Job: take the drive from a servo motor's pinion and pass it to a second pinion on the wheel's own axis. Heights are from the wheel's underside.

The motor pinion has 13 teeth, module 0.3, 20 degrees, shift +0.45. It stands 14.85 away and spans -0.2 to 1.9. The second pinion has 14 teeth, module 0.4, shift +0.4, turned down to 6.0 over the tips from 0 to 1.4, where full teeth begin. Wheel and pinion must never slip.

The next wheel sweeps past at 2.0, and the case is 27 wide inside, centred on the axis. The motor stalls at 34 mN m; this wheel turns at up to 2,740 rpm, greased, in both directions. We need 1,500 a year.

With 13 teeth on the pinion, 14.85 between centres and module 0.3, the wheel gets 86 teeth. A shift of -0.45 cancels the pinion's. The tips come to 26.1, which leaves 0.4 to the case on each side.

The tooth load is only 34 mN m / 1.95 mm = 17 N. A face of 1.4 carries it in unhardened 42CrMo4, fills the pinion's turned-down length, and passes 0.6 under the next wheel. The blank is turned, broached and hobbed.

At stall the hub passes up to 0.22 N m, and I don't want to trust a plain press fit 1.4 long with that. The hole is therefore broached to the pinion's own tooth form: the flanks drive, while 0.03 of press on the tips centres the wheel and holds it. A countersink on the pinion's side leads the flanks in and clears the corner at the pinion's shoulder, which lies at 6.0. One of 5.6 would do for the flanks, but it misses that corner by 0.2 all round, and the radius that the tool leaves there can then keep the wheel off the shoulder. The countersink is therefore 6.3 across, which clears a radius of up to 0.15 and leaves the wheel 0.2 of the shoulder's width to seat on. The flanks keep at least 0.85 of their length. At stall they share 0.22 N m / 2.8 mm = 79 N, which is under 20 MPa on the 14 of them.

The part in CadQuery (millimetres):

```python
"""First wheel."""

import math
import cadquery as cq

SHOULDER_ROOM = 0.15  # the largest radius in the corner at the pinion's shoulder that the countersink clears


class Teeth:
    """Involute teeth; backlash is what comes off each tooth's thickness, topped the blank's diameter where the teeth are stubbed."""

    def __init__(self, count, module, shift, backlash=0.025, angle=20, topped=0):
        self.count = count
        self.module = module
        self.shift = shift
        self.backlash = backlash
        self.angle = angle
        self.topped = topped

    @property
    def pitch_d(self):
        return self.module * self.count

    @property
    def tip_d(self):
        return self.topped or self.module * (self.count + 2 + 2 * self.shift)

    @property
    def root_d(self):
        return self.module * (self.count - 2.5 + 2 * self.shift)

    def half_angle(self, radius):
        """Half the angle that a tooth spans at this radius."""
        pressure = math.radians(self.angle)
        there = math.acos(min(1, self.pitch_d / 2 * math.cos(pressure) / radius))
        thickness = self.module * (math.pi / 2 + 2 * self.shift * math.tan(pressure)) - self.backlash
        return math.degrees(thickness / self.pitch_d + (math.tan(pressure) - pressure) - (math.tan(there) - there))


FIRST_WHEEL = Teeth(86, 0.3, -0.45, 0.05)
FIRST_PINION = Teeth(14, 0.4, 0.4)
STUB_PRESS = 0.03  # on the tips of a pinion's toothed stub in its wheel; the flanks are a push fit, and carry the torque
FIRST_FACE = 1.4
FIRST_STUB_D = 6
FIRST_SOCKET = Teeth(FIRST_PINION.count, FIRST_PINION.module, FIRST_PINION.shift, topped=FIRST_STUB_D - STUB_PRESS)


def polar(radius, degrees):
    return radius * math.cos(math.radians(degrees)), radius * math.sin(math.radians(degrees))


def flank(teeth, steps=4):
    """Radius and half angle of a tooth, from the end of its root round up to its tip."""
    foot = teeth.root_d / 2 + 0.2 * teeth.module
    radii = [foot + (teeth.tip_d / 2 - foot) * k / steps for k in range(steps + 1)]
    return [(r, teeth.half_angle(r)) for r in radii]


def gear_outline(teeth):
    """All teeth, with a gap on +X."""
    pitch, side = 360 / teeth.count, flank(teeth)
    foot, foot_half = side[0]
    outline = cq.Workplane("XY").moveTo(*polar(foot, pitch / 2 - foot_half))
    for k in range(teeth.count):
        middle = (k + 0.5) * pitch
        rise = [polar(r, middle - half) for r, half in side]
        fall = [polar(r, middle + half) for r, half in reversed(side)]
        outline = (
            outline.spline(rise[1:], includeCurrent=True)
            .threePointArc(polar(teeth.tip_d / 2, middle), fall[0])
            .spline(fall[1:], includeCurrent=True)
            .threePointArc(polar(teeth.root_d / 2, middle + pitch / 2), polar(foot, middle + pitch - foot_half))
        )
    return outline.close()


def stub_socket(teeth, depth):
    """The broached hole in a wheel for a pinion's turned-down teeth: snug on their flanks, clear of their roots."""
    bore = cq.Workplane("XY").circle(socket_bore(teeth) / 2).extrude(depth)
    return gear_outline(teeth).extrude(depth).union(bore)


def socket_bore(teeth):
    return teeth.root_d + 0.7 * teeth.module


def socket_mouth(stub_d):
    """The countersink that leads a stub into its wheel and clears the corner at its shoulder, sunk into z = 0 from above."""
    radius = stub_d / 2 + SHOULDER_ROOM
    return (
        cq.Workplane("XZ")
        .polyline([(0, -1), (radius - 1, -1), (radius, 0), (0, 0)])
        .close()
        .revolve(360, (0, 0), (0, 1))
    )


result = (
    gear_outline(FIRST_WHEEL)
    .extrude(FIRST_FACE)
    .cut(stub_socket(FIRST_SOCKET, FIRST_FACE))
    .cut(socket_mouth(FIRST_STUB_D).translate((0, 0, FIRST_FACE)))
)
```
